Design the finger that a micro servo turns in a small robot's claw, and that drives an opposite finger at equal speed in the other direction about a pivot 16 mm away. It lies on a horn 20 mm in diameter, whose top face is the datum; a boss 7 mm across stands 1.2 mm above it, a screw head inside the boss reaches 1.6 mm, and a 1.3 mm hole lies 7.0 mm outward and 1.5 mm rearward of the axis. The pair must let in a cup 70 mm wide at 26° open and meet at about 20° shut; the servo stalls at 0.15 N m, a knock of 20 N may press the tip down, and 400 a year are wanted.

Equal and opposite motion at 16 mm calls for two equal gears, so I cut teeth of module 2, eight to the full circle, straight into the finger. Five of them are there; the arm takes the rest of the circle. If the other finger jams, a tooth tip carries 150 / 9.6 = 15.6 N, about 21 MPa where its neck, 2.4 mm wide, meets the root.

The arm goes outward to an elbow and then back in, which leaves room for the cup behind the tips. At 26° open the pair's tips stand 83 mm apart.

The plate is 3 mm thick. A 20 N knock would bend it with 20 × 35.7 / (10.3 × 3² / 6) = 46 MPa at the inner bend near the horn. The tip also lies 37 mm to the side of that section's middle, which twists it with 20 × 37 / (0.27 × 10.3 × 3²) = 30 MPa of shear. Together they make a tension of about 60 MPa, too much for printed PLA at about 50; a keel 2.4 mm deep underneath about halves both, which leaves some 30 MPa. A 7.2 mm pocket centres the finger on the boss, and one screw locks it to the horn. It prints solid in PLA, flat on its top face, so that teeth and arm lie along the layers.

The part in CadQuery (millimetres):

```python
"""Driven finger."""

import math
import cadquery as cq

WINDOW_GAP = 0.3  # between the keel and the horn's rim
CLAW_HORN_D = 20.0
CLAW_HORN_BOSS = 7.0
TEETH = 8
TOOTH_W, TOOTH_NECK, TOOTH_TIP_R, TOOTH_ROOT_R = 3.0, 2.2, 9.6, 5.8  # backlash 0.2 to 0.4
FINGER_T = 3.0
FINGER_CORNERS = [(-2.0, 0.0, 0), (-2.0, -9.2, 4.0), (26.0, -7.5, 6.0), (48.8, 36.5, 5.0), (14.2, 58.8, 3.0),
                  (10.2, 53.6, 3.0), (31.7, 32.5, 0.6), (22.0, 7.2, 0.6), (0.0, 5.4, 0)]
FINGER_SCREW, FINGER_SCREW_HOLE, FINGER_PINHOLE = (-7.0, 1.5), 1.8, 1.0
KEEL_H, KEEL_INSET, KEEL_TAPER = 2.4, 0.8, 35  # a stiffener under each flat arm, against knocks


def outline(corners):
    """A polygon of (x, y, corner radius)."""
    points = [cq.Vector(x, y, 0) for x, y, _ in corners]
    face = cq.Face.makeFromWires(cq.Wire.makePolygon(points, close=True))
    for point, (_, _, radius) in zip(points, corners):
        if radius:
            corner = min(face.Vertices(), key=lambda v: (v.Center() - point).Length)
            face = face.fillet2D(radius, [corner])
    return face.outerWire()


def finger_blank(side, teeth):
    """A finger about its pivot; teeth are counted in pitches from the line to the other pivot, rearward positive."""
    arm = outline([(side * out, -ahead, radius) for out, ahead, radius in FINGER_CORNERS][::-side])

    neck, head = TOOTH_ROOT_R - 0.6, TOOTH_TIP_R - TOOTH_W / 2
    tooth_form = (
        cq.Workplane("XY")
        .polyline([(neck, -TOOTH_NECK / 2), (head, -TOOTH_W / 2), (head, TOOTH_W / 2), (neck, TOOTH_NECK / 2)])
        .close()
        .extrude(FINGER_T)
        .union(cq.Workplane("XY").center(head, 0).circle(TOOTH_W / 2).extrude(FINGER_T))
    )

    root = cq.Workplane("XY").circle(TOOTH_ROOT_R).extrude(FINGER_T).rotate((0, 0, 0), (0, 0, 1), 90)
    plan = cq.Workplane("XY").add(arm).toPending().extrude(FINGER_T).union(root)
    for tooth in teeth:
        plan = plan.union(tooth_form.rotate((0, 0, 0), (0, 0, 1), 90 + side * (90 - tooth * 360 / TEETH)))

    def at_root(edge):
        c = edge.Center()
        return abs(math.hypot(c.x, c.y) - TOOTH_ROOT_R) < 0.01 and side * c.x < -1 and c.y < 3

    plan = plan.edges("|Z").filter(at_root).fillet(0.6)

    keel_top = arm.offset2D(-KEEL_INSET, "intersection")[0]
    keel_bottom = keel_top.offset2D(-KEEL_H * math.tan(math.radians(KEEL_TAPER)), "intersection")[0]
    keel_bottom = keel_bottom.moved(cq.Location(cq.Vector(0, 0, -KEEL_H)))
    keel = cq.Workplane(obj=cq.Solid.makeLoft([keel_top, keel_bottom], True)).cut(
        cq.Workplane("XY").circle(CLAW_HORN_D / 2 + WINDOW_GAP).extrude(-KEEL_H)
    )
    return plan.union(keel)


# A pocket centres it on the horn's boss
pocket_r = (CLAW_HORN_BOSS + 0.2) / 2
pocket = (
    cq.Workplane("XZ")
    .polyline([(0, 0), ((CLAW_HORN_BOSS + 0.8) / 2, 0), (pocket_r, 0.3), (pocket_r, 1.8), (0, 1.8)])
    .close()
    .revolve(360, (0, 0, 0), (0, 1, 0))
)

result = (
    finger_blank(-1, (1.5, 0.5, -0.5, -1.5, -2.5))
    .cut(pocket)
    .cut(cq.Workplane("XY").circle(FINGER_PINHOLE / 2).extrude(FINGER_T))
    .cut(cq.Workplane("XY").center(*FINGER_SCREW).circle(FINGER_SCREW_HOLE / 2).extrude(FINGER_T))
)
```
